Each year 400 side walls are needed for a small patrol vehicle's welded steel hull, two to a vehicle. A wall closes the ends of a folded skin whose outer corners lie at x ±196, z 60; ±220, 84; ±220, 131; and ±178, 173 mm (x from the hull's middle, z from the ground), with outside bend radii of 3 mm. At x ±125, z 85 it takes a wheel bearing housing with a 26 mm spigot, four M5 screws at 45 degrees on a 37 mm circle and an O-ring of 45 mm bore round them; each wheel puts up to 17 N m on the wall, which 3 mm steel mounts back up from inside. A lifting handle with M6 screws at x ±60, z 159 carries 142 N, and a 10 mm vent membrane needs a hole clear of all this, in rain.

Everything the wall meets is flat, so it stays a flat laser blank of 1.5 mm DC01 without bends. The 3 mm mounts behind it take the wheel's moment. Being flat, one blank serves both sides of the hull.

The outline follows the skin's corners, with 3 mm radii to match its bends, so the weld runs along one even edge. The housing's spigot passes a 26.5 mm hole. Its screws pass 5.5 mm holes, whose edges end 1.25 mm inside the O-ring's bore, so the ring seals round the screws as well.

The handle's holes are 6.6 mm. A 2.5 mm breather hole at x 10, z 110 lies on free wall, where the 10 mm membrane covers it from inside.

The part in OpenSCAD (millimetres):

```openscad
// Hull side.

$fn = 96;

SHEET = 1.5;
BEND_R = 1.5;
HULL_L = 440;
FLOOR_Z = 60;
DECK_Z = 173;
BROW = 42;  // the 45 degree facets above and below nose and tail
CHIN = 24;
NOSE_X = HULL_L / 2;
DECK_X = NOSE_X - BROW;
FLOOR_X = NOSE_X - CHIN;
HULL_CORNERS = [[NOSE_X, FLOOR_Z + CHIN], [NOSE_X, DECK_Z - BROW], [DECK_X, DECK_Z]];
BREATHER_D = 2.5;
BREATHER_AT = [10, 110];
CLEAR_M5 = 5.5;  // clearance holes
CLEAR_M6 = 6.6;
HANDLE_Z = 159;
HANDLE_PITCH = 120;
WHEELBASE = 250;
TYRE_R = 85;
DRIVE_PCD = 37;
WALL_HOLE = 26.5;

function both_ends(half) =
    concat(half, [for (i = [len(half) - 1:-1:0]) [-half[i][0], half[i][1]]]);

module four(pcd, start = 45) {
    for (i = [0:3])
        rotate(start + i * 90) translate([pcd / 2, 0]) children();
}

module plate() {
    r = BEND_R + SHEET;
    difference() {
        offset(r = r) offset(delta = -r)
            polygon(both_ends(concat([[FLOOR_X, FLOOR_Z]], HULL_CORNERS)));
        for (x = [-WHEELBASE / 2, WHEELBASE / 2])
            translate([x, TYRE_R]) {
                circle(d = WALL_HOLE);
                four(DRIVE_PCD) circle(d = CLEAR_M5);
            }
        for (x = [-HANDLE_PITCH / 2, HANDLE_PITCH / 2])
            translate([x, HANDLE_Z]) circle(d = CLEAR_M6);
        translate(BREATHER_AT) circle(d = BREATHER_D);
    }
}

module side() {
    rotate([90, 0, 0])
        linear_extrude(height = SHEET, center = true) plate();
}

side();
```
